A telescopic boom's inner tube slides between flat plastic pads, 3 mm thick. Welded tubes vary, and pads wear, so we need a packing piece behind each side pad to set the sideways play to 0.5 to 1 mm.

The nominal gap between the tubes is 5 mm a side. The flat part of the inner tube's wall is 120 mm high, and the pads are 100 mm long. From the pad's middle, four 10 mm plastic pegs pass through at 22 mm up and down and 25 mm along. Grease arrives through the wall 45 mm above and below the middle.

The head's torque presses each pad with up to 8.8 kN. Water and grit get in. Three a machine, 120 a year, plus spares in other thicknesses.

The gap is 5 mm and the pad takes 3, so a 1.5 mm shim leaves 0.5 mm a side, or 1 mm in all on nominal tubes. Real tubes differ, so the same outline is also cut in other thicknesses, in 0.5 mm steps up to 3.5, and the fitter picks one after measuring.

The shim is 116 x 100 mm, which stays on the flat of the wall, 2 mm short of each corner radius. The pressure is 8,800 N over about 10,900 mm², or 0.8 MPa, so any steel will do. I use galvanised sheet, because paint would add an uncertain thickness and rub off.

It is laser-cut. Four 10.5 mm holes drop over the pegs, which hold the shim without screws of its own. Two 14 mm holes let the grease through to the pad.

CAD program (FreeCAD, mm):

```python
"""Side shim."""

import FreeCAD as App
import Part
from FreeCAD import Vector

SHIM_T = 1.5
LINER_LONG = 100
SIDE_PAD_W = 116
PEG_HOLE = 10.5
GREASE_POCKET = 14
LINER_PEGS = [(x, y) for x in (-22, 22) for y in (-25, 25)]
LINER_NIPPLE_Z = 45


def holes(d, places):
    return [Part.makeCylinder(d / 2, t, Vector(x, y, 0)) for x, y in places]


wide = SIDE_PAD_W
t = SHIM_T

pad = Part.makeBox(wide, LINER_LONG, t, Vector(-wide / 2, -LINER_LONG / 2, 0))
corners = [
    e for e in pad.Edges
    if abs(e.BoundBox.ZLength - t) < 0.01 and abs(e.Length - t) < 0.01
]
pad = pad.makeFillet(4, corners)
pad = pad.cut(
    holes(PEG_HOLE, LINER_PEGS)
    + holes(GREASE_POCKET, [(s * LINER_NIPPLE_Z, 0) for s in (1, -1)])
)

result = pad
Part.show(result)
```
